In a laser cutter's head, the lens tube slides up and down to set the focus and is then locked by hand. Design the piece that guides and grips it. Datum: top of the head's 2 mm carrier plate; z up.

- Above the plate: an aluminium block with an M20x1 thread, 8 deep. The plate's hole is 20.3. The piece should also clamp plate and block together.
- The beam comes down the axis and needs a 16 mm bore.
- Lens tube: 20.44 outside. Fully up, its top stops at z -4; it is used up to 11 lower.
- Locking nut, supplied: M23x0.75 thread from z -19 to -28.5. Below that, a cone that narrows by 1 mm in diameter over 2.5 mm of length, 21.2 at z -33.
- The grip must not mark the tube, and holds about 5 N against jolts.
- 400 a year.

A set screw would dent the tube and push it off the beam's axis. A slit sleeve closed by the nut's cone grips all round and keeps it central.

The bore is 20.5 mm, so the tube slides with 0.06 mm of play and the fingers need to close very little. It runs from z -33 to -4, where it steps down to 16 mm; that step is the tube's upper stop. With the tube 11 mm out, 18 mm of guide remains above the mouth.

Two crossed slits, 1.2 mm wide and 21 mm long, make four fingers. Their wall is at most 1.25 mm, which lets them bend by hand force on the nut. The end is turned to the nut's taper.

At the top, a 6 mm M20x1 spigot screws into the block, and the 23 mm shoulder pulls the plate up against it. A relief groove lets the thread finish. It is turned from 6061, slit on a mill and anodised.

The part in OpenSCAD (millimetres):

```openscad
// Collet.

$fn = 96;

PLATE = 2;
HEAD_BORE = 16;
COLLET_D = 23;
COLLET_THREADED = -28;
COLLET_END = -33;
COLLET_SLITS = [55, 145];
COLLET_SLIT = 1.2;
COLLET_SLIT_TOP = -12;
COLLET_THREAD = 20;
COLLET_SPIGOT = 6;
LENS_TUBE_D = 20.5;
LENS_TUBE_TOP = -4;
COLLET_NOSE = COLLET_D - 1;
eps = 0.01;

// The point of that diameter on the cone of collet and nut, 1 in 2.5.
function closing_cone(d) = [d, COLLET_END + 2 + 2.5 * (d - COLLET_NOSE)];

COLLET_JAWS = [
    closing_cone(COLLET_NOSE - 0.8),
    closing_cone(COLLET_NOSE),
    [COLLET_NOSE, COLLET_THREADED],
    [COLLET_D, COLLET_THREADED + 0.5],
    [COLLET_D, -PLATE]
];
COLLET_NECK = [
    [COLLET_THREAD, -PLATE],
    [COLLET_THREAD, COLLET_SPIGOT - 0.7],
    [COLLET_THREAD - 1.4, COLLET_SPIGOT]
];
COLLET_BORE = [
    [HEAD_BORE, COLLET_SPIGOT],
    [HEAD_BORE, LENS_TUBE_TOP],
    [LENS_TUBE_D, LENS_TUBE_TOP],
    [LENS_TUBE_D, COLLET_END]
];

// A half section from points of (diameter, z).
module section(profile) {
    polygon([for (p = profile) [p[0] / 2, p[1]]]);
}

// The section of a ring turned out between two diameters.
module groove(d, other, start, end) {
    section([[d, start], [other, start], [other, end], [d, end]]);
}

module slit(angle) {
    rotate([0, 0, angle])
        translate([-COLLET_D, -COLLET_SLIT / 2, COLLET_END - eps])
            cube([2 * COLLET_D, COLLET_SLIT, COLLET_SLIT_TOP - COLLET_END + eps]);
}

difference() {
    rotate_extrude()
        difference() {
            section(concat(COLLET_JAWS, COLLET_NECK, COLLET_BORE));
            groove(COLLET_THREAD - 1.4, COLLET_THREAD + eps, -PLATE, 0);
        }
    for (angle = COLLET_SLITS)
        slit(angle);
}
```
